- Purpose: carry one levelling screw of a 1550 kg machine once it stands on site.
- Datum: the floor. The part stands on a 195 x 195 mm steel plate whose top is at 6 mm, and is joined to it.
- The machine's deck has its underside at 118 mm, with a 10 mm lock nut below it. The foot must slide in under that nut, with the screw wound up.
- The screw is M20 x 60 with a flat point 19 mm across. It passes through the tapped deck, 15 mm thick at five feet and 10 mm at the sixth, and its point must not wander sideways.
- Load: 8 kN standing, if two of the feet carry everything; 21 kN for a moment if a pump seizes.
- Indoors, painted. Six per machine, 72 a year.

The post must pass under the lock nut at 108 mm. At 85 mm high on its 6 mm plate it reaches 91 mm, leaving 17 mm to slide it in.

A socket 21 mm wide and 6 mm deep takes the M20 point and keeps it from walking off. Its floor lies 33 mm below the deck. With 15 mm in the deck's thread, the 60 mm screw still has 12 mm for lifting and levelling.

The body is 40 mm round, which leaves 9.5 mm of steel round the socket, and 7.5 mm at its chamfered rim. At 21 kN the screw's point presses with 21,000/284 = 74 MPa, and the body below carries 17 MPa, so plain S235 is enough.

All features are round and the socket is at one end, so the part is faced, chamfered 2 mm, drilled, bored and parted off bar in one lathe set-up. The boring tool leaves the socket's floor flat for the screw's flat point; a drill alone would leave a cone.

CAD program (OpenSCAD, mm):

```openscad
// Foot post. z = 0 is its underside, which stands on the plate, 6 mm above the floor.

$fn = 96;

foot_post = [40, 85];
foot_socket = [21, 6];  // for the levelling screw's point
chamfer = 2;
eps = 0.01;

// A round boss from z0 to z1.
module rod(d, z0, z1) {
    translate([0, 0, z0])
        cylinder(d = d, h = z1 - z0);
}

difference() {
    union() {
        rod(foot_post[0], 0, foot_post[1] - chamfer);
        translate([0, 0, foot_post[1] - chamfer])
            cylinder(r1 = foot_post[0] / 2, r2 = foot_post[0] / 2 - chamfer, h = chamfer);
    }
    rod(foot_socket[0], foot_post[1] - foot_socket[1], foot_post[1] + eps);
}
```
